The spray tank of our drone comes from its mould with a plain hole on top. We need a filling neck for it that can take a screw cap many times a day.

Measure from the tank's top face. The tank is polyethylene, 3 mm thick, with a 104.4 mm hole in a flat 122 mm across. The cap has an M110 × 3 inside thread, and its skirt comes 15.5 mm below the neck's rim. A strainer basket 95.8 mm across hangs inside; its 100 mm rim rests on top of the neck, with an O-ring of 100 mm inside diameter and 2 mm cord round it.

The joint must stay tight against sloshing mix and a hard twist by hand. Farm chemicals, sun, −10 to 45 °C; 3,000 a year.

A tight joint to a polyethylene tank is easiest as a weld, so the neck is HDPE too and is spin-welded in. That asks for a fully round part. It is injection-moulded and the M110 × 3 thread is then cut on a lathe, which spares the tool the slides that an outside thread needs.

A 104 mm pilot, 4 mm deep, centres it in the hole with 0.2 mm a side while it spins. The 120 mm flange, 3 mm thick, gives a broad weld face and still fits the 122 mm flat.

The bore is 97 mm: the basket passes with 0.6 mm a side and its 100 mm rim is caught. The top face reaches out to 108 mm, so the O-ring, 104 mm outside, lies fully on it.

At 24 mm high, the neck leaves 5.5 mm between the cap's skirt and the flange.

The model, in CadQuery:

```python
"""Fill neck."""

import cadquery as cq

NECK_D = 110
NECK_BORE = 97
NECK_SEAT = 744
NECK_TOP = 768
NECK_PILOT = 3.5
NECK_FLANGE = 5
NECK_FOOT = 3


def weld_neck(d, inside, h):
    """Spin-welded into the tank, on whose wall it has its origin."""
    r, rim, pilot = inside / 2, d / 2 + NECK_FLANGE, inside / 2 + NECK_PILOT
    return (
        cq.Workplane("XZ")
        .polyline([(r, h), (d / 2 - 1, h), (d / 2, h - 1), (d / 2, NECK_FOOT), (rim - 0.05, NECK_FOOT), (rim, 0), (pilot, 0), (pilot - 0.3, -4), (r + 0.3, -4)])
        .close()
        .revolve(360, (0, 0), (0, 1))
    )


FILL_NECK = (NECK_D, NECK_BORE, NECK_TOP - NECK_SEAT)

result = weld_neck(*FILL_NECK)
```
